- Guides the sliding stem of a vacuum valve's actuator, on the air side of a bellows.
- Datum: back face of the plug that holds the bush. "Ahead" is toward the valve.
- Plug: steel, 14 mm bore, from the datum to 8 mm ahead.
- Stem: hard stainless, 9.94 mm, with a flat that passes the bellows' air. Stroke 18 mm.
- Bellows: 15 mm inside, ahead of the plug. When the valve is open, the stem's disc comes to 26 mm ahead.
- Piston rod: its 21 mm front face comes to 3 mm behind the datum when shut.
- Side load: in normal use up to 276 N on the stem, 69 mm ahead when shut. A second bearing is centred 51.5 mm behind.
- Life: 250,000 cycles without service. PFPE grease is allowed here.
- Yearly need: 400.

The side load acts far in front, so the bearing should reach forward too. I put a 10 mm land at the front of a 24 mm bush, inside the bellows. It is then 70 mm from the second bearing and carries 276 × (50 + 70.5) / 70.5 = 472 N, or 4.7 MPa over 10 × 10 mm. A land in the middle of the plug would carry about 600 N.

The bush ends 2 mm short of the stem's disc when the valve is open. Its front is 13 mm outside, 1 mm clear of the bellows all round.

Behind the land the bore opens to 10.5 mm and stores PFPE grease. The seat is 14.03 mm for a press fit, and an 18 mm collar, 1.5 mm thick, sets the depth and stays clear of the rod.

Phosphor bronze runs well on hard steel, and the bush, being the softer part, takes the wear. All its surfaces are turned.

The model, in CadQuery:

```python
"""Guide bush."""

import cadquery as cq

FIT = 0.03
STEM_D = 10
PLUG_L = 8
BUSH_D, BUSH_L, BUSH_COLLAR, BUSH_LAND, BUSH_RELIEF = 14, 24, (18, 1.5), 10, 10.5  # the relief holds PFPE grease


def guide_bush_outline():
    """From under its collar. The seat is 0.03 tight, and the long end is free in the bellows."""
    seat, free, (collar, high) = (BUSH_D + FIT) / 2, BUSH_D / 2 - 0.5, BUSH_COLLAR
    return [(STEM_D / 2, -BUSH_L), (free, -BUSH_L), (free, -PLUG_L - 1), (seat, -PLUG_L), (seat, 0), (collar / 2, 0), (collar / 2, high),
            (BUSH_RELIEF / 2, high), (BUSH_RELIEF / 2, BUSH_LAND - BUSH_L), (STEM_D / 2, BUSH_LAND - BUSH_L)]


outline = guide_bush_outline()

result = cq.Workplane("XZ").polyline(outline).close().revolve(360, (0, 0, 0), (0, 1, 0))
```
